Three 2.5 kg servo motors behind a robot's elbow need a common mount that closes the belt case. The origin is the centre shaft, seen from the motors. Two belt motors sit at (±43.1, -84.6), each with a 60 mm spigot 2.5 high, four M5 screws on a 75 circle and a 51 mm pulley that passes through. To lay the belts, each must go in 3 mm nearer the shaft. The third motor's spacer centres on the shaft with a 50 mm spigot 3 long, with the same four screws. The case rim is 172 wide and runs from y = -133 to 60. It has M4 threads at (±24, -124), (±72, -41), (±54, 5) and (±24, 51), and 5 mm dowels at (49, 35) and (-80, -85). Build 500 a year.

The plate decides how true the third motor runs with the centre shaft, so it is milled from 12 mm 6061-T6 and its holes are positioned together with the case. Two reamed 5 mm dowel holes keep that position, and a 50 mm bore takes the spacer.

The belt motors must be free to move, so their spigots get no fit. Each enters a recess of 64 mm, 3 deep, centred 1 mm nearer the shaft. The motor can then go in 3 mm closer and be drawn back to tension the belt. The 58 mm hole below still clears the 51 mm pulley by 0.5 mm in that inner position.

All twelve M5 threads go right through. The eight M4 heads are sunk 4.5 mm, below the surface, because the belt motors' flanges overlap the lowest two. The outline follows the case rim.

The model, in OpenSCAD:

```openscad
/*
Motor plate.

The centre shaft, the brief's origin, is at (0, 155) here. The gear side is z = 0, the motor side z = 12.
The lists of motor and dowel places count x to the left; the cuts reverse it.
*/

$fn = 180;
eps = 0.1;

function polar(r, angle, about = [0, 0]) = about + r * [cos(angle), sin(angle)];

// Points on a pitch circle, half a pitch off the axes.
function pitch_circle(at, d, count) =
    [for (k = [0 : count - 1]) polar(d / 2, (k + 0.5) * 360 / count, at)];

function both_sides(half) = concat(half, [
    for (i = [len(half) - 1 : -1 : 0])
        let (c = half[i])
        if (c[0] != 0) [for (k = [0 : len(c) - 1]) k == 0 ? -c[0] : c[k]]
]);

function reversed_x(places) = [for (p = places) [-p[0], p[1]]];

ELBOW_OFFSET = 155;
LEAD_IN = 0.5;
SCREW_CLEAR = 4.5;
MOTOR_SPIGOT = 60;
MOTOR_CIRCLE = 75;
MOTOR_SCREW = 5;
GEAR_CASE_RIM = [[0, 22], [86, 24, 26], [86, 110, 30], [62, 140, 20], [62, 213, 42], [0, 215]];
BELT_CENTRES = 95;
BELT_ANGLE = 27;
MOTORS_AT = [for (s = [-1, 1]) polar(BELT_CENTRES, -90 + s * BELT_ANGLE, [0, ELBOW_OFFSET])];
SPIGOT_ROOMS = [for (s = [-1, 1]) polar(BELT_CENTRES - 1, -90 + s * BELT_ANGLE, [0, ELBOW_OFFSET])];
PLATE_T = 12;
SPACER_PILOT = 50;
PLATE_SCREWS = both_sides([[24, 31], [72, 114], [54, 160], [24, 206]]);
SCREW_SEAT = 7.5;
PLATE_DOWELS = [[-49, 190], [80, 70]];
DOWEL = 5;

function xy(c) = [c[0], c[1]];
function unit(v) = v / norm(v);

// The points of an arc of radius r that rounds the corner p between its neighbours.
function rounded(before, p, after, r) =
    let (
        a = unit(before - p),
        b = unit(after - p),
        half = acos(a * b) / 2,
        centre = p + unit(a + b) * r / sin(half),
        first = p + a * r / tan(half) - centre,
        start = atan2(first[1], first[0]),
        sweep = sign(cross(p - before, after - p)) * (180 - 2 * half),
        steps = ceil($fn * abs(sweep) / 360)
    )
    [for (k = [0 : steps]) polar(r, start + sweep * k / steps, centre)];

// A polygon; a third number rounds that corner.
module outline(corners) {
    n = len(corners);
    polygon([
        for (i = [0 : n - 1])
            let (c = corners[i])
            each len(c) == 3
                ? rounded(xy(corners[(i + n - 1) % n]), xy(c), xy(corners[(i + 1) % n]), c[2])
                : [c]
    ]);
}

// Holes that go down from height z.
module holes(spots, d, depth, z = PLATE_T, over = 0) {
    for (p = spots)
        translate([p[0], p[1], z - depth])
            cylinder(d = d, h = depth + over + eps);
}

module pilot() {
    holes([[0, ELBOW_OFFSET]], SPACER_PILOT, PLATE_T + 0.5);
    // chamfer at the mouth
    translate([0, ELBOW_OFFSET, PLATE_T - LEAD_IN])
        cylinder(r1 = SPACER_PILOT / 2, r2 = SPACER_PILOT / 2 + LEAD_IN + eps, h = LEAD_IN + eps);
}

difference() {
    linear_extrude(PLATE_T)
        outline(both_sides(GEAR_CASE_RIM));

    // pulley holes
    holes(reversed_x(MOTORS_AT), 58, PLATE_T + 0.5);

    // spigot rooms
    holes(reversed_x(SPIGOT_ROOMS), MOTOR_SPIGOT + 4, 3);

    pilot();

    // motor threads
    for (p = reversed_x(concat(MOTORS_AT, [[0, ELBOW_OFFSET]])))
        holes(pitch_circle(p, MOTOR_CIRCLE, 4), MOTOR_SCREW, PLATE_T + 2);

    // counterbores
    holes(PLATE_SCREWS, 8, 0, SCREW_SEAT, 5);

    // screw holes
    holes(PLATE_SCREWS, SCREW_CLEAR, 8.5, SCREW_SEAT);

    // dowel holes
    holes(reversed_x(PLATE_DOWELS), DOWEL, PLATE_T + 1);
}
```
